This piece joins a wrench shaft to a 19 mm hexagon bolt head at the bottom of a 40 mm well and passes 217 Nm either way. The shaft ends in a 16 mm hexagon, 55 mm long, with a cross slot 4.7 mm wide that runs from 8 to 20 mm behind the tip; a Ø4 pin through the slot is to keep the piece on. With the tool seated, the bolt's near face is 75 mm beyond the tip. If the hexagons don't line up, the piece must yield up to 8 mm against a spring of 15.6 mm outside diameter, which stands on the tip and is 37 mm long as fitted. Use is dry and indoors; the yearly quantity is one.

The job is torque through two hexagons with sliding between, which asks for a hard steel: 420 stainless, turned, broached and then hardened.

The mouth stands 83 mm beyond the shaft's tip, so it overlaps the bolt head by 8 mm, and the same 8 mm of travel lets the tool seat before the hexagons meet. Its hexagon is 19.2 mm and 24 mm deep, with a 2 mm chamfer to find the head. The other hexagon is 16.2 mm and overlaps the shaft by 22 mm. Behind each hexagon a round bore gives the broach's chips room.

A 4 mm web between the bores takes the spring, 37 mm from the tip. The outside is Ø31, which leaves 4.5 mm to the well all round and 4.4 mm of wall at the large hexagon's corners. There 217 Nm gives about 50 MPa of shear. The Ø4 cross hole lies 10 mm behind the tip, at the outer end of the slot.

The model, in FreeCAD:

```python
"""Socket. Z runs along the shaft toward the bolt, so the bolt's end is on top; the shaft's tip is at z = 388."""

import math

import FreeCAD as App
import Part
from FreeCAD import Vector

LEFT = Vector(-1, 0, 0)
UP = Vector(0, 0, 1)
SHAFT_TOP = 388
HEX_AF = 16
SOCKET_D, SOCKET_Z, SOCKET_TOP, SOCKET_WEB, BOLT_AF = 31, 366, 471, 425, 19  # outside, lower end, upper end, underside of the web, bolt's hexagon
FLOAT, FLOAT_PIN_Z = 8, 378


def turn(points):
    """A turned solid from the (radius, height) corners of its half section."""
    corners = [Vector(r, 0, z) for r, z in points]
    face = Part.Face(Part.makePolygon(corners + corners[:1]))
    return face.revolve(Vector(0, 0, 0), UP, 360)


def broached(across, span):
    """A hexagonal hole along Z, with flats toward +X and -X."""
    low, high = span
    r = across / 2 / math.cos(math.radians(30))
    angles = [math.radians(30 + 60 * i) for i in range(6)]
    corners = [Vector(r * math.cos(a), r * math.sin(a), low) for a in angles]
    return Part.Face(Part.makePolygon(corners + corners[:1])).extrude(UP * (high - low))


lower, upper = HEX_AF + 0.2, BOLT_AF + 0.2
lower_r, upper_r, outer_r = lower / 2 + 0.1, upper / 2 + 0.1, SOCKET_D / 2

part = turn([
    (lower_r + 0.5, SOCKET_Z), (outer_r - 0.5, SOCKET_Z),
    (outer_r, SOCKET_Z + 0.5), (outer_r, SOCKET_TOP - 1),
    (outer_r - 1, SOCKET_TOP), (upper_r + 2, SOCKET_TOP),
    (upper_r, SOCKET_TOP - 2), (upper_r, SOCKET_WEB + 4),
    (3, SOCKET_WEB + 4), (3, SOCKET_WEB),
    (lower_r, SOCKET_WEB), (lower_r, SOCKET_Z + 0.5),
])
# Keeps the seam of the turned faces clear of the pin hole and the hexagons' flats
part.rotate(Vector(0, 0, 0), UP, 25)

part = part.cut(broached(lower, (SOCKET_Z, SHAFT_TOP + FLOAT + 1)))
part = part.cut(broached(upper, (SOCKET_TOP - 24, SOCKET_TOP)))
part = part.cut(Part.makeCylinder(4 / 2, SOCKET_D + 2, Vector(outer_r + 1, 0, FLOAT_PIN_Z), LEFT))

result = part
Part.show(result)
```
